- Closes the rear of a 720 V current transformer's case, by hand and without tools.
- Datum: x from centre, y rearward from the seam, z from base. Outline 44 x 63.5, rear face y 15.
- Front shell's window tube: z 28.4, 23.85 mm outside from y 6.85 to 15.
- Its walls reach y 13.65: flanks between z 11 and 44.5, inner walls out to x ±17.7 from z 5.6 to 55.6, terminal trays with side walls out to x ±20.35 (±20.7 above z 60.85), z 51.15 to 63.5.
- Its four ledges: outward from x ±20, backs at y -3.8, in notches 5.5 high from z 5.5 and 44.5; free inward to x ±17.7.
- Its terminal slots at x ±14, 10.2 wide from z 52.4 to 53.8 and 8.2 wide up to z 55.6, with a slit 4.9 wide through the tray floor, are open to the rear, where the terminals slide in, and need closing behind y 5, slit included.
- Coil: z 28.4, bore 26.6 mm, rear end y 12.8. Foam pad behind it pushes rearward, up to 50 N.
- Cover's rear tab: inner face y 15.1, 1.8 mm holes at x ±4.8 above z 63.2; must pull off by hand. Cover's side walls: outward from x ±20.9, down to z 60.85. Its wells for lugs: x ±2.7 to ±8.7, y 2.5 to 15.1, open to the top at z 70.
- Steel feet: slots 11.3 x 1.4, 9 deep, from x ±7.5, z 2.7. Flank grooves 1.7 x 0.5 at z 2.7, 51.5, 54.2.
- 100,000 a year.

Closing without tools calls for snap hooks, so this is a moulded cap in flame-retardant polycarbonate with four arms that reach past the seam.

Each arm is 5.2 x 1.5 mm and, with a slit 6 mm deep on one side and the open flank on the other, bends over about 10 mm. Passing a ledge takes 0.65 mm, a strain of 1.5%. A quarter of the pad's push, 12.5 N acting 1.1 mm off the arm's middle, gives about 9 MPa. The barbs stand 0.15 mm behind the ledges, so that they can spring out. Notches run through to the rear face and let the tool form the barbs' backs without slides.

A collar with a 24 mm socket laps the window tube by 8 mm and lengthens the path from cable to coil. The flanks are left open where the front shell's walls fill them. Two U-shaped plugs lie over the slits in the tray floors and end 0.2 mm behind the terminals.

The two cover teeth are ramped underneath, so a firm pull frees the tab.

The part in FreeCAD (millimetres):

```python
"""Rear shell, drawn with its seam at y = 0 and its rear face at y = -15: turn it half round about z for the brief's datum."""

import math

import FreeCAD as App
import Part
from FreeCAD import Vector

SIDES = (-1, 1)
DRAFT = 0.55  # on every deep moulded wall
PLAY, GAP = 0.1, 0.15
SLOPE = math.tan(math.radians(DRAFT))
WIDTH, DEPTH, CASE_TOP = 44, 30, 63.5
WALL, FACE = 1.25, 1.3  # side walls and face walls
HALF_W, HALF_D = WIDTH / 2, DEPTH / 2
ROOM_D = HALF_D - FACE
AXIS_Z = 28.4
FIELD_D, FIELD_X, FIELD_DEEP = 9.6, 16.6, 0.25
NOTCH_H, NOTCH_ZS = 5.5, (5.5, 44.5)
FRONT_NOTCH_X, REAR_NOTCH_X = 17.7, 19.9
FLANK_Z = 20.5
GROOVE_R, GROOVE_DEEP, GROOVE_ZS = 1, 0.5, (2.7, 51.5, 54.2)  # for an adapter to an IEC 60715 rail, which is an accessory
BEVEL_W, BEVEL_H = 0.3, 1.5
SLOT_X, SLOT_Z, RECESS_DEEP = (7.5, 18.8), (2.7, 4.1), 1.5  # for push-in screw feet, which are accessories
SLOT_DEEP = 9
TOWER_X, TOWER_Z, SHELF_Z, MOUTH_X = 7.2, 63, 55.6, 18.4
REBATE_X = 20.7
REBATE_Z = 60.7
BRIDGE_D, HOOK_L, HOOK_W = 3.8, 6.3, 5.2
BRIDGE_X, HOOK_T, HOOK_CATCH = 20, 1.5, 0.65
BARB_Y = BRIDGE_D + GAP  # room for the barb to spring out
HOOK_ZS = [(z + (NOTCH_H - HOOK_W) / 2, z + (NOTCH_H + HOOK_W) / 2) for z in NOTCH_ZS]
ARM_X, ARM_L, ARM_SLITS = REAR_NOTCH_X - HOOK_T, 6, (0.9, 1.5)  # slits under the lower arms and over the upper ones
SLEEVE_X, TRAY_Z = 20.35, 51.15  # the terminals' trays, inside the rear shell
PLUG_WALL = 1.4  # the plugs that close the T-slots behind the terminals
RIB_X, RIB_H = (19.7, 20.8), 1.1  # laps the end of each flank
SOCKET_D = 24
COLLAR_D = 26.2
TUBE_LAP = 8
LUG_X, LUG_W, LUG_D, LUG_TOP = 4.8, 3.8, 3, 69.8
TOOTH_W, TOOTH_H, TOOTH_LAND = 1.2, 1.4, 0.2
REAR_TOOTH = (0.5, 0.45)
LEAD_IN = 0.7  # on the lugs
HEIGHT = 70
LEDGE_TOP = 63.2
TERMINAL_X, TERMINAL_W, TERMINAL_L = 14, 8, 10
TERMINAL_Z = 52.5


def drafted(u, v, start, end, slope=SLOPE):
    """A block from y = start to y = end: u by v in x and z at the start, narrowing toward the end."""
    inset = slope * abs(end - start)
    a = (u[0], u[1], v[0], v[1])
    b = (u[0] + inset, u[1] - inset, v[0] + inset, v[1] - inset)
    if end < start:
        start, end, a, b = end, start, b, a
    return Part.makeWedge(a[0], start, a[2], b[2], b[0], a[1], end, a[3], b[3], b[1])


def patches(start, end, *spans, slope=SLOPE):
    """Drafted blocks, each with its twin on the left, or in one piece where it starts at the middle."""
    blocks = []
    for u, v in spans:
        if u[0] == 0:
            blocks.append(drafted((-u[1], u[1]), v, start, end, slope))
        else:
            blocks.append(drafted((-u[1], -u[0]), v, start, end, slope))
            blocks.append(drafted(u, v, start, end, slope))
    return blocks


def disc(d, x, z, start, end, slope=SLOPE):
    """A round block from y = start to y = end, narrowing toward the end."""
    length = abs(end - start)
    return Part.makeCone(d / 2, d / 2 - slope * length, length, Vector(x, start, z), Vector(0, end - start, 0))


def from_seam(depth, *spans):
    """Drafted blocks from the seam toward the face."""
    return patches(0, -depth, *spans)


def prism(points, direction):
    return Part.Face(Part.makePolygon(points + points[:1])).extrude(direction)


def at_terminals(width):
    return TERMINAL_X - width / 2, TERMINAL_X + width / 2


def outside(notch_x):
    """The case: notched flanks that curve in toward the foot."""
    low, high = NOTCH_ZS
    curved = Part.makeBox(2 * WIDTH, 2 * WIDTH, FLANK_Z - low - NOTCH_H, Vector(-WIDTH, -WIDTH, low + NOTCH_H))
    flank = drafted((-HALF_W, HALF_W), (low + NOTCH_H, high), 0, -HALF_D).cut(curved)
    curve = disc(WIDTH, 0, FLANK_Z, 0, -HALF_D).common(curved)
    core, foot, head = from_seam(HALF_D, ((0, notch_x), (0, CASE_TOP)), ((0, HALF_W), (0, low)),
                                 ((0, HALF_W), (high + NOTCH_H, CASE_TOP)))
    body = core.multiFuse([foot, head, flank, curve]).removeSplitter()

    cuts = [disc(2 * GROOVE_R, side * (HALF_W + GROOVE_R - GROOVE_DEEP), z, 0, -HALF_D, -SLOPE)
            for side in SIDES for z in GROOVE_ZS]
    shift = HALF_D * SLOPE / math.hypot(BEVEL_W, BEVEL_H)
    for side in SIDES:
        cuts.append(prism([Vector(side * (HALF_W + BEVEL_W), 0, 2 * BEVEL_H),
                           Vector(side * (HALF_W - 2 * BEVEL_W), 0, -BEVEL_H),
                           Vector(side * (HALF_W + BEVEL_W), 0, -BEVEL_H)],
                          Vector(-side * shift * BEVEL_H, -HALF_D, shift * BEVEL_W)))
    return body.cut(cuts)


def pockets(rebate_d, floor_z):
    """What is hollowed from the seam beside the room."""
    return (from_seam(ROOM_D, ((TOWER_X, SLEEVE_X - WALL), (floor_z, CASE_TOP)))  # terminal bays
            + from_seam(ROOM_D, ((0, TOWER_X - WALL), (floor_z, TOWER_Z - WALL)))  # cored tower
            + from_seam(HALF_D - LUG_D, ((0, TOWER_X + 1), (TOWER_Z, HEIGHT + 1)))  # tower behind the lugs
            + from_seam(rebate_d, ((REBATE_X, HALF_W), (REBATE_Z, CASE_TOP)))  # rebates for the cover
            + from_seam(HALF_D - SLOT_DEEP - WALL,
                        ((SLOT_X[0], HALF_W - 1.5 * WALL), (WALL, NOTCH_ZS[0] - 1.5 * WALL))))  # cored foot


def rear_pockets():
    """Room for the front shell's walls, between the notches right out through the flanks."""
    (foot, low), (high, top) = HOOK_ZS
    hollow = from_seam(ROOM_D,
                       ((0, WIDTH), (low, high)),
                       ((0, ARM_X), (NOTCH_ZS[0], SHELF_Z)),
                       ((0, SLOT_X[0] - WALL), (WALL, low)),
                       ((MOUTH_X, WIDTH), (REBATE_Z, CASE_TOP)),
                       # the shelf with both trays and their side walls
                       ((0, SLEEVE_X + PLAY), (TRAY_Z - PLAY, SHELF_Z + PLAY)),
                       ((MOUTH_X, SLEEVE_X + PLAY), (TRAY_Z - PLAY, CASE_TOP)))
    slits = from_seam(ARM_L, *[((FRONT_NOTCH_X, SLEEVE_X + PLAY), z)
                               for z in ((foot - ARM_SLITS[0], foot), (top, top + ARM_SLITS[1]))])
    return hollow + slits + pockets(HALF_D, SHELF_Z - WALL)


def lug(x):
    """A round-topped lug."""
    r = LUG_W / 2
    z = LUG_TOP - r
    sides = Part.makePolygon([Vector(x - r, -HALF_D, z), Vector(x - r, -HALF_D, TOWER_Z),
                              Vector(x + r, -HALF_D, TOWER_Z), Vector(x + r, -HALF_D, z)])
    top = Part.Arc(Vector(x + r, -HALF_D, z), Vector(x, -HALF_D, LUG_TOP), Vector(x - r, -HALF_D, z)).toShape()
    return Part.Face(Part.Wire(sides.Edges + [top])).extrude(Vector(0, LUG_D, 0))


def shell(body, hollows, tooth):
    """Round fields, slots for the feet, and two lugs with a tooth each."""
    out, rise = tooth
    part = body.cut(hollows).removeSplitter()
    fields = [disc(FIELD_D, side * FIELD_X, AXIS_Z, -HALF_D, FIELD_DEEP - HALF_D, 1) for side in SIDES]
    slots = patches(-HALF_D, SLOT_DEEP - HALF_D, (SLOT_X, SLOT_Z))
    recesses = patches(-HALF_D, RECESS_DEEP - HALF_D, (SLOT_X, (-1, SLOT_Z[1])))
    part = part.cut(fields + slots + recesses)

    lead_in = prism([Vector(-WIDTH, -HALF_D, HEIGHT),
                     Vector(-WIDTH, -HALF_D + LEAD_IN + GAP, HEIGHT),
                     Vector(-WIDTH, -HALF_D, HEIGHT - 3 * LEAD_IN)], Vector(2 * WIDTH, 0, 0))
    part = part.multiFuse([lug(side * LUG_X) for side in SIDES]).removeSplitter().cut(lead_in)

    teeth = []
    for side in SIDES:
        x, z = side * LUG_X - TOOTH_W / 2, LEDGE_TOP + PLAY
        teeth.append(prism([Vector(x, -HALF_D, z),
                            Vector(x, -HALF_D, z + TOOTH_H),
                            Vector(x, -HALF_D - out, z + rise + TOOTH_LAND),
                            Vector(x, -HALF_D - out, z + rise)], Vector(TOOTH_W, 0, 0)))
    return part.multiFuse(teeth).removeSplitter()


def hooks():
    """Four arms that reach past the seam. Each barb springs out behind its ledge, and the pad takes up the play."""
    barb = BRIDGE_X + HOOK_CATCH
    outline = [(ARM_X, 0), (REAR_NOTCH_X, 0), (REAR_NOTCH_X + BARB_Y * SLOPE, BARB_Y), (barb - 2 * PLAY, BARB_Y),
               (barb, BARB_Y + PLAY / 2), (barb, BARB_Y + 2 * GAP), (ARM_X + WALL, HOOK_L), (ARM_X + 2 * GAP, HOOK_L),
               (ARM_X + BRIDGE_D * SLOPE, BRIDGE_D)]
    arms = [prism([Vector(side * x, y, 0) for x, y in outline], Vector(0, 0, CASE_TOP)) for side in SIDES]
    slabs = patches(0, HOOK_L, *[((0, WIDTH), z) for z in HOOK_ZS])
    return [arm.common(slab) for arm in arms for slab in slabs]


plug_end = -TERMINAL_L / 2 - 2 * PLAY
plugs = patches(-ROOM_D, plug_end, (at_terminals(TERMINAL_W), (TERMINAL_Z, SHELF_Z)))
plug_slots = patches(-ROOM_D, plug_end, (at_terminals(TERMINAL_W - 2 * PLUG_WALL), (TERMINAL_Z + PLUG_WALL, CASE_TOP)),
                     slope=-SLOPE)
plugs = [plug.cut(slot) for plug, slot in zip(plugs, plug_slots)]
ribs = patches(-ROOM_D, RIB_H - ROOM_D, (RIB_X, (FLANK_Z, NOTCH_ZS[1] - 2 * WALL)))
collar = disc(COLLAR_D, 0, AXIS_Z, -ROOM_D, TUBE_LAP - HALF_D)
socket = disc(SOCKET_D, 0, AXIS_Z, TUBE_LAP - HALF_D, -HALF_D)

part = shell(outside(REAR_NOTCH_X), rear_pockets(), REAR_TOOTH)
part = part.multiFuse(hooks() + plugs + ribs + [collar]).removeSplitter()

result = part.cut(socket).removeSplitter()
Part.show(result)
```
